An AA cell lies in a plastic tray, and at each end a coil spring of up to 5.6 mm diameter presses on it with 4.5 N. We need the metal piece that holds this spring on the tray's end wall and takes a 1 mm lead, both soldered. Two per toy, 400,000 a year.

Heights are from the cell's axis. The floor is at -7.5 mm. The wall is 1.4 mm thick at the floor and about 1.1 mm at the top, where a notch 3.8 mm wide goes down to +4.5 mm. On its inner face is a nub, 2 mm wide and 0.5 mm proud, from -5.4 to -3.9 mm, with a ramp above and a square edge below.

A child pushes the piece on from above, and it must stay there without the cell. Outside one wall, a hood rises to -2 mm. Indoor use.

Pushed on from above and held without screws, this wants to be a clip over the wall. I stamp it from 0.25 mm phosphor bronze, which springs, conducts and solders well, and plate it with nickel.

The inner leg is a plate 7 mm wide, so a 5.6 mm spring sits on it with room for solder. It stands on the floor and lies flat against the wall, which takes the 4.5 N. A window of 2.4 by 1.7 mm snaps over the nub, and the nub's square edge then stops the clip from rising, as long as the plate stays against the wall.

A 3.6 mm strap passes through the notch and down the outside, with 1.25 mm between the legs at the top. The wall there is only 1.1 to 1.2 mm thick, so with parallel legs and without the cell the clip can tilt until the window stands 0.4 mm off the wall and just 0.1 mm of the nub still catches: too little to rely on. I therefore bend the outer leg 5° past square, toward the wall. That closes the gap at its lower end to about 1.05 mm, and the clip grips the wall and keeps the window on the nub. Its end is bent out at 45° and carries a 1.6 mm eye for the lead. That keeps the joint open to the soldering iron, and its lowest edge about 1.2 mm above the hood. The eye belongs to the same blank, so the lead needs no extra piece.

The model, in build123d:

```python
"""Terminal."""

import cmath
import functools
import math
from build123d import *

PLAY = 0.2  # play of the window on each side of the nub, and the radius of its corners
SLIP = 0.1  # play of seats that do not run
ARM_Z = 13.5
CELL_Z = 21
TERMINAL_T, TERMINAL_W, TERMINAL_BEND = 0.25, 7, 0.5
TERMINAL_GAP, TERMINAL_TOP, TERMINAL_KNEE = 1.25, 5, 2  # inside of the clip at its top, and heights over the cell's axis
TERMINAL_NIP = 5  # degrees that the outer leg is bent past square to grip the wall; drawn free, before the wall spreads the legs
TAG_W, TAG_L, TAG_ANGLE, TAG_EYE = 3.6, 2, 45, 1.6
LATCH_Z = 15.6
LATCH_W = 2
LATCH_H = 1.5
DECK_TOP = ARM_Z
TERMINAL_FOOT, TERMINAL_HEAD = DECK_TOP - CELL_Z, TERMINAL_TOP - 3 * TERMINAL_BEND
WINDOW_W, WINDOW_H, WINDOW_Z = LATCH_W + 2 * PLAY, LATCH_H + 2 * SLIP, LATCH_Z + LATCH_H / 2 - CELL_Z
TERMINAL_LEAN = math.tan(math.radians(TERMINAL_NIP))
TAG_ROOT = complex(-TERMINAL_GAP - TERMINAL_T / 2 + (TERMINAL_TOP - TERMINAL_BEND - TERMINAL_KNEE) * TERMINAL_LEAN, TERMINAL_KNEE)
TAG_WAY = cmath.rect(1, math.radians(-90 - TAG_ANGLE))


@functools.cache
def make_terminal():
    """A clip over the tray's end wall, which lies behind x = 0. It carries a spring on the X axis, latches by its window and ends in a solder eye.
    The eye is stamped with the clip and not wound from the spring's wire"""
    eye, half = TAG_ROOT + TAG_WAY * TAG_L, TERMINAL_T / 2
    with BuildPart() as terminal:
        with BuildSketch(Plane.YZ):
            with Locations((0, TERMINAL_FOOT)):
                RectangleRounded(TERMINAL_W, TERMINAL_HEAD - TERMINAL_FOOT, TERMINAL_BEND, align=(Align.CENTER, Align.MIN))
            with Locations((0, WINDOW_Z)):
                RectangleRounded(WINDOW_W, WINDOW_H, PLAY, mode=Mode.SUBTRACT)
        extrude(amount=TERMINAL_T)
        with BuildSketch(Plane.XZ):
            with BuildLine():
                FilletPolyline((half, TERMINAL_HEAD), (half, TERMINAL_TOP + half), (TAG_ROOT.real - (TERMINAL_TOP + half - TERMINAL_KNEE) * TERMINAL_LEAN, TERMINAL_TOP + half),
                               (TAG_ROOT.real, TAG_ROOT.imag), (eye.real, eye.imag), radius=TERMINAL_BEND + half)
            trace(line_width=TERMINAL_T)
        extrude(amount=TAG_W / 2, both=True)
        with Locations(Plane(origin=(eye.real, 0, eye.imag), x_dir=(TAG_WAY.real, 0, TAG_WAY.imag), z_dir=(-TAG_WAY.imag, 0, TAG_WAY.real))):
            Cylinder(TAG_W / 2, TERMINAL_T, arc_size=180, rotation=(0, 0, -90), align=(Align.CENTER, Align.MIN, Align.CENTER))
            Cylinder(TAG_EYE / 2, TERMINAL_T, mode=Mode.SUBTRACT)
    return terminal.part


result = make_terminal()
```
